Each landing skid of our spraying drone is a 19.05 mm aluminium tube with a 1.2 mm wall, open at both ends. We want a foot for each end. It keeps the tube off the ground, softens landings, doesn't slide on wet concrete and closes the tube against mud.

Measure from the tube's end face, on its axis. The ground is 15 mm below the axis. The tube is bare for 160 mm back from the end, then a fitting begins. A bad landing can put the whole aircraft, 450 N, on one foot. It sees sun, fertiliser and crop chemicals. It should go on and come off by hand, with no tools, and stay on in flight. We need 2,400 a year.

Grip, cushioning and sealing all point to rubber, and EPDM stands up to sun and watery chemicals. It is compression-moulded in one piece and pushed on.

The bore is 18.25 mm on a 19.05 mm tube, so it is stretched by 0.8 mm and holds by its own squeeze over 48 mm. The last 2 mm open out, so the tube finds its way in.

Near the end the foot is 30 mm across, which puts it exactly on the ground with about 5.5 mm of rubber under the tube. That thick part runs 18.5 mm back over the tube, with two shallow grooves round it. Behind it the sleeve tapers to keep the weight down, and four ribs stiffen it. An 8 mm solid nose closes the tube and takes knocks from the front; its rounded edge lets the skid ride over a lip.

The model, in build123d:

```python
"""Skid cap, in millimetres. The origin is the centre of the tube's end face. z runs along the tube and out of its end, so the tube lies at -z and the ground is SKID_Z to the side."""

from build123d import *

SKID_Z = 15
SKID_D = 19.05
Y = Vector(0, 1, 0)
Z = Vector(0, 0, 1)


def level(z, x=0, y=0):
    return Plane((x, y, z))


def outline(points, plane=Plane.XY, radius=0, inset=0):
    with BuildSketch(plane) as sketch:
        Polygon(*points, align=None)
        if inset:
            offset(amount=-inset, kind=Kind.INTERSECTION)
        if radius:
            fillet(sketch.vertices(), radius)
    return sketch.sketch


def panel(w, h, plane=Plane.XY, radius=0):
    return outline([(-w / 2, -h / 2), (w / 2, -h / 2), (w / 2, h / 2), (-w / 2, h / 2)], plane, radius)


def turned(profile, along=Z, at=(0, 0, 0), mode=Mode.ADD):
    """Revolves a profile of (radius, distance along the axis)."""
    along = along.normalized()
    side = (Z.cross(along) if abs(along.Z) < 0.9 else Y.cross(along)).normalized()
    section = Face(Wire.make_polygon([Vector(at) + side * r + along * h for r, h in profile]))
    return revolve(section, Axis(at, along), mode=mode)


with BuildPart() as part:
    r = SKID_Z
    turned([(0, 8), (r - 4, 8), (r - 1, 5.5), (r, 1), (r, -3), (r - 1, -3.5), (r - 1, -5), (r, -5.5), (r, -16), (r - 1, -16.5), (r - 1, -18), (r - 0.3, -18.5), (r - 2.8, -50),
            (SKID_D / 2 + 0.3, -50), (SKID_D / 2 - 0.4, -48), (SKID_D / 2 - 0.4, 0), (0, 0)])
    rib = loft([panel(3, 3.4, level(-20, r - 1.7)), panel(3, 3.4, level(-49, r - 2.7))], mode=Mode.PRIVATE)
    add([rib.rotate(Axis.Z, 90 * i) for i in range(4)])

result = part.part
```
